Owners change the flight pack of this model helicopter after every flight, so the part that carries it must come off without tools. The pack is 68 x 34 x 18 mm, weighs 90 g, and hangs flat underneath, on foam tape 1 mm thick.

Datum: the cross-hole in the frame's two lugs, with the floor 57 mm below. The lugs are 13.6 mm across outside, 9 mm long, 1.3 mm thick, end 4 mm below the datum and have 2.04 mm holes. The pack's middle belongs under them, for balance, at least 24 mm off the floor.

The nose beam's underside is 11.8 mm above the datum and 12.6 mm wide; it is free from 16 to 38 mm forward. A rubber band hangs at each side from a pin 13.5 mm forward and 11.5 mm up, good for 4 N.

Landings reach 10 g, about 9 N. 20,000 a year.

Two ears snap into the lugs and carry the weight; the bands stop the pack from rocking. A stud 1.9 mm thick on each ear enters its hole by about 1 mm. To pass the lug, an ear 1.3 mm thick and 10 mm long bends 1.1 mm, which strains it 3 x 1.3 x 1.1 / (2 x 10²) = 2.1%. Nylon takes that again and again. The ears' tips lean out for a fingernail.

Alone, the studs would be a hinge. So a post rises 28 mm ahead of them and bears under the nose, between two horns that stop it swinging sideways. The bands hook low on the side cheeks and pull the post up.

The floor is a strip 16 mm wide and 1.3 mm thick, since the pack itself is stiff. Stops at both ends and the two cheeks keep the pack from creeping on its tape. The pack ends nearly 27 mm above the ground. Openings in the floor under the studs let the mould form them without slides.

The model, in CadQuery:

```python
"""Battery holder, placed as it flies: X points forward, Z up from the ground.
The datum, the cross-hole in the lugs, lies at X = 34, Z = 57."""

import math
import cadquery as cq

DRAFT = 0.7
RIB_DRAFT = 0.52
LUG_X, LUG_W, LUG_Z, LUG_HOLE_Z = 34, 9, 53, 57
NOSE_Y = 6.3
NOSE_Z = 68.8
PACK = (68, 34, 18)
HOLDER_Z, HOLDER_W, HOLDER_T, HOLDER_PLAY, HOLDER_STOP = 47, 16, 1.3, 0.1, 6
EAR_Y, EAR_W, EAR_TAB, STUD_D, STUD_L, STUD_WINDOW = 6.9, 4.4, (9, 63), 1.9, 1.1, (2.4, 1.6)
POST_X, POST_HORN, CHEEK_W, HOOK_X, HOOK_W, HOOK_Y, HOOK_Z, HOOK_LIP = 62, 2, 12, 56, 3, 24, 28.5, 1.5
tan = lambda a: math.tan(math.radians(a))


def pad(x, y, z, height, taper=RIB_DRAFT):
    """A drafted block over the spans x and y, from z up."""
    middle = ((x[0] + x[1]) / 2, (y[0] + y[1]) / 2, z)
    return cq.Workplane("XY", origin=middle).rect(x[1] - x[0], y[1] - y[0]).extrude(height, taper=taper)


def holder_wall(points, plane, width):
    """An upright wall that is widest at the top of the holder's floor, and drafted from there up and down."""
    wall = cq.Workplane(plane).polyline(points).close().extrude(width, both=True)
    across, lean = cq.Plane(plane.origin, plane.zDir, plane.zDir.cross(cq.Vector(0, 0, 1))), 30 * tan(DRAFT)
    section = [(s * (width / 2 - lean * abs(k)), HOLDER_Z + 30 * k * s) for s in (1, -1) for k in (-1, 0, 1)]
    return wall.intersect(cq.Workplane(across).polyline(section).close().extrude(100, both=True))


def ear_profile(side):
    """An ear, in Y and Z: a leaf beside the lug, and a tab that leans out for a fingernail."""
    foot, knee, (tab_y, tab_z), lean = HOLDER_Z - HOLDER_T, LUG_HOLE_Z + STUD_D, EAR_TAB, 0.12
    inner = [(EAR_Y - lean, foot), (EAR_Y, knee), (tab_y, tab_z)]
    outer = [(tab_y + HOLDER_T, tab_z), (EAR_Y + HOLDER_T, knee), (EAR_Y + HOLDER_T - lean, foot)]
    return [(side * y, z) for y, z in (*inner, *outer)]


def stud_window(side):
    """The room under a stud, which the core reaches through the floor."""
    (width, depth), floor, back = STUD_WINDOW, HOLDER_Z - HOLDER_T, EAR_Y + 0.1
    return pad((LUG_X - width / 2, LUG_X + width / 2), sorted((side * (back - depth), side * back)), floor, LUG_HOLE_Z - floor)


t, floor, half = HOLDER_T, HOLDER_Z - HOLDER_T, HOLDER_W / 2
length, width = PACK[0] / 2 + HOLDER_PLAY, PACK[1] / 2 + HOLDER_PLAY
lug_plane = cq.Plane.named("YZ", (LUG_X, 0, 0))
hook_plane = cq.Plane.named("YZ", (HOOK_X, 0, 0))
holder = cq.Workplane("XY")

# Floor, with a stop at each end of the pack and a cheek with a hook at each side
spine = [(0, floor), (length, floor), (length + 0.15, floor - HOLDER_STOP), (length + t + 0.1, floor - HOLDER_STOP), (length + t - 0.1, HOLDER_Z), (0, HOLDER_Z)]
foot = width + 0.3
cheek = [(0, floor), (width, floor), (foot, HOOK_Z), (foot + t, HOOK_Z), (width + t, HOLDER_Z), (0, HOLDER_Z)]
hook = [(foot + 0.3, HOOK_Z), (HOOK_Y - t, HOOK_Z), (HOOK_Y - t + 0.2, HOOK_Z - HOOK_LIP), (HOOK_Y, HOOK_Z - HOOK_LIP), (HOOK_Y - 0.1, HOOK_Z + t), (foot + 0.3, HOOK_Z + 2 * t)]
for s in (-1, 1):
    holder = holder.union(holder_wall([(LUG_X + s * x, z) for x, z in spine], cq.Plane.named("XZ"), HOLDER_W))
    holder = holder.union(holder_wall([(s * y, z) for y, z in cheek], hook_plane, CHEEK_W))
    holder = holder.union(cq.Workplane(hook_plane).polyline([(s * y, z) for y, z in hook]).close().extrude(HOOK_W / 2, both=True))

for s in (-1, 1):
    # Ear, with a stud that is bevelled on top
    holder = holder.union(holder_wall(ear_profile(s), lug_plane, EAR_W)).cut(stud_window(s))
    stud = cq.Workplane("XZ", origin=(LUG_X, s * (EAR_Y + 0.5), LUG_HOLE_Z)).circle(STUD_D / 2).extrude(s * (STUD_L + 0.5))
    bevel = [(EAR_Y, STUD_D / 2 + 0.2), (EAR_Y - STUD_L, 0), (EAR_Y - STUD_L, STUD_D)]
    stud = stud.cut(cq.Workplane(lug_plane).polyline([(s * y, LUG_HOLE_Z + z) for y, z in bevel]).close().extrude(STUD_D, both=True))
    holder = holder.union(stud)
    # A seat under each end of the lugs
    x = LUG_X + s * (LUG_W - 0.6) / 2
    holder = holder.union(pad((x - t / 2, x + t / 2), (-EAR_Y, EAR_Y), HOLDER_Z, LUG_Z - HOLDER_Z - HOLDER_PLAY))

# The post, with its gusset, bears under the nose and takes it between two horns
wide, rise = NOSE_Y + HOLDER_PLAY, NOSE_Z - HOLDER_Z
post = pad((POST_X - 0.9, POST_X + 0.9), (-half, half), HOLDER_Z, rise + POST_HORN)
notch = (
    cq.Workplane("YZ", origin=(POST_X, 0, NOSE_Z))
    .polyline([(-wide, 0), (wide, 0), (wide + 0.3, POST_HORN), (-wide - 0.3, POST_HORN)])
    .close()
    .extrude(2, both=True)
)
gusset = (
    cq.Workplane("XY", origin=(POST_X, 0, HOLDER_Z))
    .moveTo(-16 / 2, 0)
    .rect(16, t)
    .workplane(offset=rise - 3)
    .moveTo(-1.5 / 2, 0)
    .rect(1.5, t - 0.4)
    .loft()
)
holder = holder.union(post).cut(notch).union(gusset)

result = holder
```
